- Closes the left bay of a sideboard. Datum: the inner face of the cabinet's side, at mid-height.
- The opening is 528 mm high between top and bottom. The next drawer front begins 527 mm from the datum. Gaps should look even and narrow.
- Two concealed hinges sit 161 mm above and below mid-height. Each needs a bore 35 mm across and 13 deep, its rim 3 mm from the door's edge, and two 3.5 x 14 mm screws 45 mm apart, 9.5 mm further in than the bore's centre. They let the door cover 16 mm of the side's front edge.
- An edge pull, 100 mm long, hooks over the top edge with a 2 mm web. Two 3 x 16 mm screws hold it from behind, 64 mm apart and 12 mm below the web's underside.
- Someone may lean on the pull with 200 N.
- Heated rooms, 30 to 65% humidity; walnut look; 0.6 mm band on the edges. 300 a year.

Narrow gaps rule out solid wood, which would move by some 6 mm over this height. Walnut-faced plywood stays put. At 18 mm it leaves 5 mm under the hinge bores, so nothing shows in front.

The finished door is 541 x 522 mm, with 2 mm to the drawer front and 3 mm above and below. The core is sawn 0.6 mm smaller on every edge for the band.

I put the pull near the free edge, 36 mm in, where the hand needs least force. Its web lies flush in a recess 2 mm deep, so the gap above stays 3 mm. The recess's ends are round, as the cutter leaves them, outside a 100 mm flat. Leaning there loads each hinge with 200 × 455 / 322 = about 280 N, so the pilots are 12.5 mm deep to use the screws' full length.

Bores, pilots and recess are all cut from the back in one set-up.

The part in CadQuery (millimetres):

```python
"""Left door, without its band.

The origin is at mid-height on the back face, at the finished hinge edge: 16 mm outside the inner face of the cabinet's side.
X runs to the free edge, Y down and Z into the cabinet, so the pull's recess, at -Y, is at the top.
"""

import cadquery as cq

BAND = 0.6
WIDTH = 1600
BOARD = 18
OPENING = 528
DOOR_GAP = 3
FRONT_GAP = 2
DIVIDER_X = 254
OVERHANG = 2
HOLE_ROOM = 1
FITTING_SCREW = (3.5, 14, 2.5, 3.8)
PULL_SCREW = (3, 16, 2, 3.4)
FITTING_WEB = 2  # the hinge's sheet, which its screws pass through first
PULL_L = 100
PULL_INSET = 36
PULL_WEB = 2
PULL_WALL = 2.5
PULL_HOLES = 64
PULL_HOLE_DROP = 12
RECESS_R = 2.5  # the pull's web lies flush in a recess with routed ends
CUP_D, CUP_DEPTH, CUP_RIM, CUP_SCREWS, CUP_OFFSET = 35, 13, 3, 45, 9.5  # 35 mm cup hinge, 45/9.5 pattern
OVERLAY, HINGE_INSET = 16, 100
SIDE_X = WIDTH / 2 - OVERHANG - BOARD / 2
SIDE_IN = SIDE_X - BOARD / 2
DOOR_W, DOOR_H = SIDE_IN + OVERLAY - DIVIDER_X - FRONT_GAP / 2, OPENING - 2 * DOOR_GAP
CUP_X = CUP_RIM + CUP_D / 2
PULL_X = DOOR_W - PULL_INSET - PULL_L / 2
HINGE_Z = (HINGE_INSET - DOOR_H / 2, DOOR_H / 2 - HINGE_INSET)
CUP_HOLES = [(CUP_X + CUP_OFFSET, z + s * CUP_SCREWS / 2) for z in HINGE_Z for s in (-1, 1)]


def pilot(screw, through):
    """Diameter and depth of the pilot hole for a screw that passes through so much first."""
    return screw[2], screw[1] - through + HOLE_ROOM / 2


def pull_holes(hand):
    return [(PULL_X + s * PULL_HOLES / 2, hand * (DOOR_H / 2 - PULL_WEB - PULL_HOLE_DROP)) for s in (-1, 1)]


hand = -1

recess = (
    cq.Workplane("XY")
    .moveTo(PULL_X, hand * (DOOR_H / 2 - PULL_WEB + RECESS_R))
    .slot2D(PULL_L + 2 * RECESS_R, 2 * RECESS_R)
    .extrude(-BOARD)
)

door = (
    cq.Workplane("XY")
    .moveTo(DOOR_W / 2, 0)
    .rect(DOOR_W - 2 * BAND, DOOR_H - 2 * BAND)
    .extrude(-BOARD)
    .cut(recess)
    .pushPoints([(CUP_X, y) for y in HINGE_Z])
    .hole(CUP_D, CUP_DEPTH)
    .pushPoints(CUP_HOLES)
    .hole(*pilot(FITTING_SCREW, FITTING_WEB))
    .pushPoints(pull_holes(hand))
    .hole(*pilot(PULL_SCREW, PULL_WALL))
)

result = door
```
